A reducer's thin steel cup is held to its output shaft by eight M3 cap screws of class 12.9 on a 15 mm circle, which carry up to 12.3 N m by friction, and this part spreads their heads' pressure on the cup's boss. The boss is 23 mm across and 2 mm thick with an 8 mm centre bore, in which the shaft's pilot ends 0.2 mm below the surface; the heads are 5.5 mm across and 3 mm high, and other screws turn past 6 mm above the boss. It runs in grease, and two are needed a year.

Each M3 head alone would press on a rim only 1 mm wide round its hole. One common ring joins all eight and loads the boss evenly. With 4 kN on each screw and a friction of 0.15, the joint holds 32,000 x 0.15 x 0.0075 = 36 N m, about three times the peak.

I cut it by laser from 1 mm stainless 304 sheet. Ring and heads then stand 4 mm high, which leaves 2 mm to the turning screws. The outside is 22 mm, just inside the boss, with 1.8 mm of metal beyond the 3.4 mm holes. The 6 mm bore is smaller than the pilot, so the ring also covers the boss's inner edge.

CAD program (CadQuery, mm):

```python
"""Clamp ring."""

import cadquery as cq

CUP_PCD = 15
CUP_SCREWS = 8
CLEAR = {2: 2.4, 2.5: 2.9, 3: 3.4, 4: 4.5, 5: 5.5, 6: 6.6, 8: 9}
CLAMP_RING_T = 1

result = (
    cq.Workplane("XY")
    .circle(11)
    .circle(3)
    .polarArray(CUP_PCD / 2, 0, 360, CUP_SCREWS)
    .circle(CLEAR[3] / 2)
    .extrude(CLAMP_RING_T)
)
```
